Stacked 90 mm long, these sheets form the iron of a servo motor stator that carries twelve coils, each round its own tooth, at up to 400 Hz and 32 N m. Inside turns a rotor 60.8 mm across with eight poles, which gives about 0.8 T in the gap; outside is an aluminium body with a 104 mm H6 bore, which must centre the stack and take its heat with the body at 100 °C and the stack at 110 °C. Each slot takes 80 wires of 1 mm, laid by a needle that needs a 2.4 mm path, and two 4 mm pins reach in from below to 49.3 mm from the axis; about 3.1 million sheets are needed a year.

At 400 Hz eddy losses decide the sheet: M270-35A, 0.35 mm thick, stamped, with bore and rim cut together so that they run true.

A 62 mm bore leaves 0.6 mm to the rotor. The tooth pitch there is 16.2 mm, so 0.8 T in the gap becomes about 1.5 T in a tooth 8.5 mm wide. Behind the slots, 5.1 mm of iron, and 4.7 mm at their rounded corners, carries half of each tooth's flux. Each slot has about 175 mm² for 63 mm² of bare copper, its insulation and the needle's path; its mouth is 2.5 mm wide.

The rim is 104.16 mm. From 20 °C, hot aluminium outgrows the steel by 104 × (80 × 23.4 − 90 × 12) × 10⁻⁶ = 0.082 mm, so the nominal fit keeps its grip. With the smallest rim and the widest bore the fit is only 0.088 mm, of which 0.006 mm is left when hot: it still centres the stack and grips, but barely. Should it go, the two pins hold the stack against the 32 N m, with 320 N each.

The pins' keyway, 4.1 mm wide, and four weld grooves 1 mm deep all lie behind teeth, where the tooth's root adds iron to the flux path. Even so, the keyway narrows that path to 3.9 mm on each side of it, at this one tooth.

The model, in FreeCAD:

```python
"""Stator lamination."""

import math
import FreeCAD as App
import Part
from FreeCAD import Vector

SHEET = 0.35
STATOR_D, STATOR_BORE, SHRINK = 104, 62, 0.16  # 0.09 to 0.21: it centres the stack and takes its heat; the least still grips with the body at 100 C and the stack at 110, the most loads the body's necks with 165 MPa at -20 C
KEYWAY_W = 4.1
KEYWAY_FLOOR = 49.3
SLOTS, TOOTH, SLOT_TOP, SLOT_FLOOR, SLOT_MOUTH, SLOT_R, TIP_R = 12, 8.5, 33.2, 47, 2.5, 1.5, 0.3
SLOT_ANGLE = 180 / SLOTS
WELDS, WELD_R, WELD_DEPTH = 4, 2.5, 1
WELD_PLACES = [(STATOR_D / 2 + WELD_R - WELD_DEPTH, 2 * SLOT_ANGLE + k * 360 / WELDS) for k in range(WELDS)]  # each behind a tooth


def outline(points):
    """A face through (u, v) corners; a third number rounds that corner."""
    corners = [Vector(p[0], p[1], 0) for p in points]
    bends = []
    for i, corner in enumerate(corners):
        if len(points[i]) < 3:
            bends.append((corner, corner, corner))
            continue
        radius = points[i][2]
        before = (corners[i - 1] - corner).normalize()
        after = (corners[(i + 1) % len(corners)] - corner).normalize()
        half = before.getAngle(after) / 2
        start = corner + before * (radius / math.tan(half))
        middle = corner + (before + after).normalize() * (radius / math.sin(half) - radius)
        end = corner + after * (radius / math.tan(half))
        bends.append((start, middle, end))
    edges = []
    for i, (start, middle, end) in enumerate(bends):
        edges.append(Part.LineSegment(bends[i - 1][2], start).toShape())
        if len(points[i]) > 2:
            edges.append(Part.Arc(start, middle, end).toShape())
    return Part.Face(Part.Wire(edges))


def mirrored(half):
    return [*half, *[(-p[0], *p[1:]) for p in reversed(half)]]


def slope(length, angle):
    return length * math.tan(math.radians(angle))


def slot_half_width(x):
    """Half the width of the slot that lies on +x, between teeth of even width."""
    return slope(x, SLOT_ANGLE) - TOOTH / 2 / math.cos(math.radians(SLOT_ANGLE))


def slot_corners(start):
    half = [(start, SLOT_MOUTH / 2), (SLOT_TOP, SLOT_MOUTH / 2, TIP_R), (SLOT_TOP, slot_half_width(SLOT_TOP), TIP_R), (SLOT_FLOOR, slot_half_width(SLOT_FLOOR), SLOT_R)]
    return [*half, *[(p[0], -p[1], *p[2:]) for p in reversed(half)]]


SLOT_TURNS = [SLOT_ANGLE * (2 * k + 1) for k in range(SLOTS)]
STACK_KEYWAY = mirrored([(KEYWAY_W / 2, -STATOR_D / 2 - 0.6), (KEYWAY_W / 2, -KEYWAY_FLOOR, TIP_R)])  # behind the lowest tooth


def make_stator_lamination():
    origin, axis = Vector(0, 0, 0), Vector(0, 0, 1)
    slot = outline(slot_corners(STATOR_BORE / 2 - 2)).extrude(axis * SHEET)
    keyway = outline(STACK_KEYWAY).extrude(axis * SHEET)
    sheet = Part.makeCylinder((STATOR_D + SHRINK) / 2, SHEET)
    sheet = sheet.cut(Part.makeCylinder(STATOR_BORE / 2, SHEET))
    slots = [slot.rotated(origin, axis, turn) for turn in SLOT_TURNS]
    # grooves for the laser welds along the stack
    welds = [Part.makeCylinder(WELD_R, SHEET, Vector(r, 0, 0)).rotated(origin, axis, angle) for r, angle in WELD_PLACES]
    return sheet.cut([keyway, *slots, *welds]).removeSplitter()


result = make_stator_lamination()
Part.show(result)
```
